This is the cross member at the equipment end of a carrier's deck frame. Customers bolt up to 150 kg to it. Four M10 threaded bosses, 20 mm in diameter and 40 mm long, pass upright through it at 75 and 225 mm either side of its middle. Two side tubes, 40 mm square, butt against its rear face with their outer sides 268 mm from the middle. A deck plate 540 mm wide lies on top, and the underside must stay level with the side tubes to keep ground clearance. If its ends are open, push-in plugs with 2 mm heads close them, flush with the plate's edges. Assume the whole 1,470 N may rest at mid-length. It lives in rain and mud. Make 120 a year.

Top and underside are both given, 40 mm apart, so I use the side tubes' section: 40 x 40 x 2 square tube in S235. A closed section also resists the twist when equipment leans out over the end.

The length is 540 less two plug heads, 536 mm, which brings the ends flush with the side tubes. The tube is sawn square, then drilled.

Four 20 mm holes go through both walls. A boss welded top and bottom passes the bolt's pull to both, where a thread in a 2 mm wall would strip.

With 1,470 N in the middle of a 496 mm span, the bending moment is 182 N m, or about 52 MPa. At the inner holes it is 127 N m on a section weakened to about 2,025 mm³, or 63 MPa, even if the bosses add nothing. That leaves room for jolts.

The model, in CadQuery:

```python
"""End tube. It lies along z, with its middle at the origin and y up."""

import cadquery as cq

TUBE, TUBE_WALL, TUBE_R = 40, 2, 4
DECK_W = 540
DECK_HOLE_XS = (-225, -75, 75, 225)
BOSS_D = 20
PLUG_HEAD = 2


def square_tube(size, wall, radius, length):
    """Square tube along z, centred on its length."""
    bore = size - 2 * wall
    inside = cq.Workplane("XY").box(bore, bore, length).edges("|Z").fillet(radius - wall)
    return cq.Workplane("XY").box(size, size, length).edges("|Z").fillet(radius).cut(inside)


END_TUBE_L = DECK_W - 2 * PLUG_HEAD

bosses = (
    cq.Workplane("XZ")
    .pushPoints([(0, z) for z in DECK_HOLE_XS])
    .circle(BOSS_D / 2)
    .extrude(TUBE, both=True)
)

result = square_tube(TUBE, TUBE_WALL, TUBE_R, END_TUBE_L).cut(bosses)
```
